Bags of up to 50 kg are carried on two forks. In each fork two of these parts lie one above the other and tie six fingers to two swinging arms.

From the middle of its length:
- Fingers: 20 mm square stainless tube, at 60, 180 and 300 mm to either side, welded to one face.
- Arms: one M8 bolt at 220 mm to either side, straight through from the opposite face. A welded-in bush of 304 stainless steel, 13 mm outside and 20 mm long, surrounds each bolt so that it can be drawn tight.
- Load: about 430 N across the bar, shared by the fingers.
- Rubs against dusty, sometimes damp paper bags; paint would wear off.
- Light, since it swings 700 times an hour.
- 480 a year.

Paint is ruled out and the fingers are stainless, so the bar is 304 as well, and the welds are between like metals. I use the same 20 mm square tube with a 2 mm wall: its flat face takes the fingers squarely, and its depth equals the bushes' length.

It is sawn to 650 mm. The outer fingers end at 310 mm, so 15 mm remain at each end to weld all round.

Strength isn't critical. The weakest sections are those with the bush holes. There the outer finger's 72 N, 80 mm further out, makes 5.8 Nm, which is about 19 MPa in what the holes leave of the tube.

The holes for the bushes go through both walls at 220 mm and are 13.2 mm, so a 13 mm bush slips in before welding. Their edges lie 23 mm from the nearest finger, which leaves room for the nut.

The model, in build123d:

```python
"""Fork bar."""

from build123d import *

Y = Vector(0, 1, 0)
SWING_X = 220
FORK_TUBE = 20
FORK_WALL = 2
FORK_R = 2.5
BAR_L = 650
BUSH_HOLE_D = 13.2


def facing(point, normal, along=None):
    return Plane(origin=point, x_dir=along, z_dir=normal).location


def tube_section(width, height, wall, radius):
    with BuildSketch(Plane.YZ) as section:
        RectangleRounded(width, height, radius)
        RectangleRounded(width - 2 * wall, height - 2 * wall, max(radius - wall, 0.5), mode=Mode.SUBTRACT)
    return section.sketch


with BuildPart() as bar:
    extrude(tube_section(FORK_TUBE, FORK_TUBE, FORK_WALL, FORK_R), BAR_L / 2, both=True)
    with Locations(*[facing((side * SWING_X, 0, 0), Y) for side in (-1, 1)]):
        Cylinder(BUSH_HOLE_D / 2, FORK_TUBE, mode=Mode.SUBTRACT)

result = bar.part
```
